Design the body of a servo motor that drives the big joints of a robot; two per robot, 800 a year. Datum: the motor's mounting face, z rearward, axis in the middle.

In front sits a 14 mm flange with a 99.8 mm spigot reaching z = 22; behind, an end shield from z = 210 with a like spigot back to z = 205. Both bring four M5 screws at (±57, ±32). The stator, 99.9 mm across, must stand from z = 40 to 180; its 94 mm windings reach 15 mm further each way. It gives off its heat through your part and reacts up to 29 N m.

A cable bundle passes from a 12.5 mm hole in the flange at (−33, 56) to a 13 mm hole in the shield at (−31, 54). The flange's four M8 cap screws, on a 145 mm circle at 45 degrees, are tightened from behind with the motor complete. Stay within 140 mm square. Coolant splashes it.

At 800 pieces of 196 mm, the works uses some 157 m of profile a year, enough for its own extrusion die. In 6063-T6 the profile carries heat well and brings the cable way with it, which would otherwise be a deep drilling.

The section is 130 mm square with its corners cut back to about 41 mm from the middle, so that a key reaches the M8 screws. Four 14 mm ducts at (±31, ±54) keep it symmetrical; one carries the cables. About 5 mm of metal parts them from the stator.

The bore is extruded at 98 mm and turned to 100 from the rear as far as z = 40. The 1 mm step left there stops the stator. It has 0.1 mm of play in the bore and must be glued in with a heat-resistant retaining compound, which carries its heat across and keeps it from turning: 29 N m at 50 mm radius is 580 N, or 0.013 N/mm² over the 44,000 mm² of the joint. A second turned seat, 9 mm deep, takes the front spigot. M5 threads, 15 mm deep, are tapped into both ends. At 65 mm radius, 29 N m loads each of four screws with only 111 N.

CAD program (build123d, mm):

```python
"""Motor housing."""

import math
from build123d import *

def four(x, y):
    return [(x, y), (-x, y), (-x, -y), (x, -y)]


def mirrored(half):
    """The points, followed by their images across x = 0 in reverse."""
    return [*half, *((-p[0], *p[1:]) for p in reversed(half) if p[0])]


LEAD_IN = 0.5
PITCH = {3: 0.5, 4: 0.7, 5: 0.8, 6: 1, 8: 1.25, 10: 1.5, 12: 1.75, 16: 2}
MOTOR_SIDE = 130
MOTOR_FLAT = 82
MOTOR_FLANGE = 14
MOTOR_BACK = 210
STATOR = 100
STACK = (40, 180)
MOTOR_PORTS, MOTOR_DUCTS, DUCT = four(57, 32), four(31, 54), 14
DOWN = (Align.CENTER, Align.CENTER, Align.MAX)
CUT = Mode.SUBTRACT


def level(z):
    return Plane.XY.offset(z)


def on(plane, points):
    place = plane.location if isinstance(plane, Plane) else plane
    return [place * Pos(*p[:2]) for p in points]


def under(plane, points):
    """Places on a face that looks against the plane's normal."""
    return [place * Rot(180, 0, 0) for place in on(plane, points)]


def outline(points, radius=0):
    if sum(a[0] * b[1] - a[1] * b[0] for a, b in zip(points, [*points[1:], points[0]])) < 0:
        points = points[::-1]
    with BuildSketch() as sketch:
        Polygon(*points, align=None)
        if radius:
            fillet(sketch.vertices(), radius)
    return sketch.sketch


def prism(sketch, start, end, plane=Plane.XY, mode=Mode.ADD, draft=0):
    """Extrudes a sketch between two heights over a plane; with draft it narrows toward the end."""
    way = plane.z_dir * math.copysign(1, end - start)
    faces = [face if face.normal_at().dot(way) > 0 else -face for face in (plane.offset(start) * sketch).faces()]
    extrude(faces, abs(end - start), dir=way, taper=draft, mode=mode)


def turned(points, plane=Plane.XY, mode=Mode.ADD):
    """Revolves (radius, height) points about a plane's normal."""
    revolve(Plane(plane.origin, plane.x_dir, -plane.y_dir) * outline(points), Axis(plane.origin, plane.z_dir), mode=mode)


def steps(rows, lead=LEAD_IN, bore=False):
    """(diameter, where it starts) rows as (radius, height) points, with a lead-in on each edge that stands out. The last row ends it."""
    points, side = [], 1 if bore else -1
    for k, ((size, start), (after, end)) in enumerate(zip(rows, rows[1:])):
        radius, run = size / 2, math.copysign(lead, end - start)
        opens = lead and size and (k == 0 or side * (rows[k - 1][0] - size) > (9 if bore else 2 * lead))
        closes = lead and size and (k == len(rows) - 2 or side * (after - size) > 2 * lead)
        points += [(radius + side * lead, start), (radius, start + run)] if opens else [(radius, start)]
        points += [(radius, end - run), (radius + side * lead, end)] if closes else [(radius, end)]
    return points


def bore(rows, plane=Plane.XY, lead=LEAD_IN, blind=False):
    points = steps(rows, lead, bore=True)
    if blind and lead:
        points[-2:] = [(rows[-2][0] / 2, rows[-1][1])]
    turned([(0, rows[0][1]), *points, (0, rows[-1][1])], plane, CUT)


def drill(places, *stages):
    with Locations(*places):
        for diameter, depth in stages:
            Cylinder(diameter / 2, depth, align=DOWN, mode=CUT)


def tap(places, size, depth):
    """Blind threads; the tap drill goes three pitches deeper."""
    drill(places, (size, depth), (size - PITCH[size], depth + 3 * PITCH[size]))


def motor_section(inset=0):
    side, flat = MOTOR_SIDE / 2 - inset, MOTOR_FLAT / 2 - inset
    quarter = [(side, flat), (flat + 1, flat + 1), (flat, side)]
    with BuildSketch() as sketch:
        add(outline(mirrored([(x, -y) for x, y in reversed(quarter)] + quarter)))
        fillet([v for v in sketch.vertices() if max(abs(v.X), abs(v.Y)) > side - 1], 2.5)
        fillet([v for v in sketch.vertices() if max(abs(v.X), abs(v.Y)) < flat + 2], 5.5)
    return sketch.sketch


def housing_section():
    with BuildSketch() as section:
        add(motor_section())
        Circle(STATOR / 2 - 1, mode=CUT)
        with Locations(*MOTOR_DUCTS):
            Circle(DUCT / 2, mode=CUT)
    return section.sketch


with BuildPart() as housing:
    prism(housing_section(), MOTOR_FLANGE, MOTOR_BACK)
    bore([(STATOR, MOTOR_BACK), (0, STACK[0])], blind=True)  # the stator stops on its shoulder
    bore([(STATOR, MOTOR_FLANGE), (0, MOTOR_FLANGE + 9)], blind=True)
    tap(on(level(MOTOR_BACK), MOTOR_PORTS) + under(level(MOTOR_FLANGE), MOTOR_PORTS), 5, 15)

result = housing.part
```
